Part: the bolt that holds down a steam steriliser's lid and swings aside to free it. Six per machine, 3,600 a year.

All heights are from the axis of the 10 mm pin on which it turns.
- The pin passes two lugs with a 15 mm gap between them. The vessel's flange lies 14 mm from the pin's axis.
- The lid has a slot 13 mm wide, from 24 mm up. The nut's washer bears on the lid at 49 mm.
- The nut is 304, M12 × 1.75. When tight, its thread reaches from 50 to 82 mm.
- The user backs the nut off five turns, 8.75 mm, then swings the bolt outward by 93° or more. The nut should still have nearly its whole thread engaged.

The pull is 6.4 kN at relief pressure and 9.5 kN in the test. The nut is worked by hand at every load, dry, often warm, and wiped with ethanol. It must not seize.

Seizing rules out the obvious steel. A 304 bolt in a 304 nut would gall. 17-4PH, bought as aged bar, is no cure: it is harder, but dry against 304 it galls at about the same low pressure, some 14 MPa in handbook tables. The nut is turned only while the vessel is without pressure, and the thread's flanks then bear far less than that on average. But the hand's pull falls mostly on the first turns, and there on burrs and grit, where the pressure can well pass 14 MPa. So the bolt is made of Nitronic 60 (UNS S21800), bought as annealed bar, which withstands many times 14 MPa dry against 304. Its yield strength of about 345 MPa is three times the highest stress below.

The M12 thread has 84 mm² and sees 9500 / 84 = 113 MPa in the test. The eye is a 24 mm ball with flats 14 mm apart. Across its 10.1 mm hole about 174 mm² remain, which gives 55 MPa, so the thread is the tighter place. The ball clears the flange by 2 mm at any angle, and the flats leave 0.5 mm to each lug.

The bolt ends 91 mm above the pin. Five turns up, the nut's thread ends at 82 + 8.75 = 90.75 mm, so it is still engaged except at the bolt's chamfer. The thread begins at 40 mm, 10 mm below the tight nut, so the nut never reaches its run-out. A 1.5 mm chamfer starts the nut.

Ball, shank and thread are turned from bar. Then the flats are milled and the eye is drilled.

The part in OpenSCAD (millimetres):

```openscad
// Swing bolt, Nitronic 60 (UNS S21800), annealed: it must not gall in its 304 nut.

$fn = 96;

BOLT_D = 12;
BOLT_L = 91;
EYE_D = 24;
EYE_W = 14;
PIN_D = 10;
CHAMFER = 1.5;

// Ball with two flats, its axis along y
module eye() {
    rotate([90, 0, 0])
        rotate_extrude()
            intersection() {
                circle(d = EYE_D);
                translate([0, -EYE_W / 2])
                    square([EYE_D / 2, EYE_W]);
            }
}

// Rod standing on z = 0, chamfered at the top
module rod(d, l, c) {
    rotate_extrude()
        polygon([
            [0, 0],
            [d / 2, 0],
            [d / 2, l - c],
            [d / 2 - c, l],
            [0, l]
        ]);
}

difference() {
    union() {
        eye();
        rod(BOLT_D, BOLT_L, CHAMFER);
    }
    rotate([90, 0, 0])
        cylinder(d = PIN_D + 0.1, h = EYE_D, center = true);
}
```
